- Keeps two ball bearings apart on the spindle of a turning pot.
- Spindle: 25 mm seat, k6, running through both bearings.
- Bearings: 25 × 52 × 15, with centres 45 mm apart. Their inner rings are about 33.6 mm across at the face; beyond that come shields, which must not be touched.
- A collar ahead of the front bearing and a circlip behind the rear one enclose the stack.
- The part turns with the spindle at up to 40 rpm, and passes on up to 75 N along the axis when the pot is tipped either way.
- It has to slide on by hand between the two pressing steps.
- Warm, greased, enclosed.
- 600 a year.

The length follows from the bearings: 45 - 15 = 30 mm between their faces. Both ends are faced, since they decide how squarely the rings sit.

The bore is 25.2 mm, so the sleeve slides over the seat by hand. The outside is 31 mm. That bears on the inner rings over more than half of their width and stays more than 1 mm inside the shields. The wall is then 2.9 mm, and 75 N on 256 mm² is only 0.3 MPa, so strength doesn't matter.

I turn it from stainless 304 tube, part it off and break the edges by 0.3 mm, so that no burr holds a ring off its face.

The model, in CadQuery:

```python
"""Bearing spacer."""

import cadquery as cq

SEAM = 0.2  # the bore's clearance over the spindle, on the diameter
SPIN_BEARING = (25, 52, 15)
BEARING_SPAN = 45
SPACER_D = 31

spacer = (
    cq.Workplane("XY")
    .circle(SPACER_D / 2)
    .circle((SPIN_BEARING[0] + SEAM) / 2)
    .extrude(BEARING_SPAN - SPIN_BEARING[2])
    .edges("%CIRCLE")
    .chamfer(0.3)
)

result = spacer
```
